A drone has two push buttons on its back, so 100,000 of these are needed a year. Each works a small switch on the circuit board below. The switch's round knob is 2.5 mm across, and its top is z 0. It stands 1.8 mm out of the switch body and travels 0.25 mm at about 1.6 N. The cover above has an 11.2 mm hole whose underside is at z 7.0; below that, the space round the button is 12.3 mm across. The ring round the hole slopes and is lowest at about z 8.9, and the button should end below that. The button must stay in place if the drone is turned over, must not hold the switch down, and has to go on by hand during assembly. It is exposed to sun and fingers.

The button is pushed straight onto the knob, so it needs no fastener. Its socket is 2.6 mm across, 0.1 mm wider than the knob, and reaches 1.3 mm down it. Three ribs along it, 0.3 mm wide and 0.09 mm high, reach in to a 2.42 mm circle and crush as the button goes on. The socket's foot stays 0.5 mm above the switch body, twice the travel. A shoulder inside the socket bears on the knob's top and carries the finger's push.

A plain socket of 2.42 mm is too tight: 0.08 mm on 2.42 mm is 3.3%, and even if the knob gives a fifth of that, the socket's wall stays stretched by 2.6%, where ASA bears about 1% for long. It would craze or creep loose. The ribs touch the knob on only 1 mm² in all. Crushing at ASA's yield, about 45 MPa, they push outward with 45 N. Over the socket's 9 mm² that is 5 MPa, which stretches its 1.1 mm wall by about 0.5%.

The head is 10.8 mm across, 0.2 mm clear of the hole all round, and ends at z 8.0. A 12 mm flange can't pass the 11.2 mm hole, so the button stays captive even if the grip fails. Its top lies at z 6.6, and the 0.4 mm of air above keeps the cover from touching it.

ASA stands the sun. The head is hollow, with a 1 mm skirt and a 1.2 mm top. The stem's wall is 1.7 mm thick where it meets the top, so a faint ring can sink there; a fine texture on the top, which the model still lacks, hides it. The shape is round and draws in a two-part mould.

The model, in CadQuery:

```python
"""Button."""

import math
import cadquery as cq

WALL = 1.2
LEAST_DRAFT = 0.6
PCB = 1.0
BUTTON_D = 10.8
BUTTON_Z = 76.0
BUTTON_STOP = 75.0
BUTTON_FLANGE = BUTTON_STOP - 1.4  # its underside; 0.4 of air over it keeps the switch released
SWITCH_H = 5
SWITCH_KNOB = 2.5
KNOB_GRIP = 1.3  # how far a button is pushed over its switch's knob
SOCKET_D = 2.6  # clear of the knob
CRUSH_RIB = 0.3  # width of the ribs in the socket, which grip the knob
BOARD_Z = 62


def tan(degrees):
    return math.tan(math.radians(degrees))


def make_button():
    """Pushed onto its switch's knob, whose top is z = 0."""
    foot, knob = BOARD_Z + PCB + SWITCH_H, SWITCH_KNOB / 2 - 0.04
    stop, top = BUTTON_FLANGE + 1 - foot, BUTTON_Z - foot
    bore = knob - 0.35
    button = (
        cq.Workplane("XZ")
        .polyline([
            (0, top - WALL), (bore - (top - WALL) * tan(LEAST_DRAFT), top - WALL), (bore, 0),
            (knob, 0), (knob, 0.2 - KNOB_GRIP), (knob + 0.2, -KNOB_GRIP), (knob + WALL, -KNOB_GRIP), (knob + WALL + 0.1, top - WALL),
            (BUTTON_D / 2 - 1, top - WALL), (BUTTON_D / 2 - 1, stop - 1), (BUTTON_D / 2 + 0.6, stop - 1), (BUTTON_D / 2 + 0.6, stop),
            (BUTTON_D / 2, stop), (BUTTON_D / 2, top - 0.2), (BUTTON_D / 2 - 0.2, top), (0, top),
        ])
        .close()
        .revolve(360, (0, 0, 0), (0, 1, 0))
    )
    # opens the socket, but for three ribs that crush on the knob
    socket_plane = cq.Workplane("XY", origin=(0, 0, -KNOB_GRIP))
    ribs = socket_plane.polarArray(SOCKET_D / 2, 0, 360, 3).rect(0.5, CRUSH_RIB).extrude(KNOB_GRIP)
    socket = socket_plane.circle(SOCKET_D / 2).extrude(KNOB_GRIP).cut(ribs)
    return button.cut(socket)


result = make_button()
```
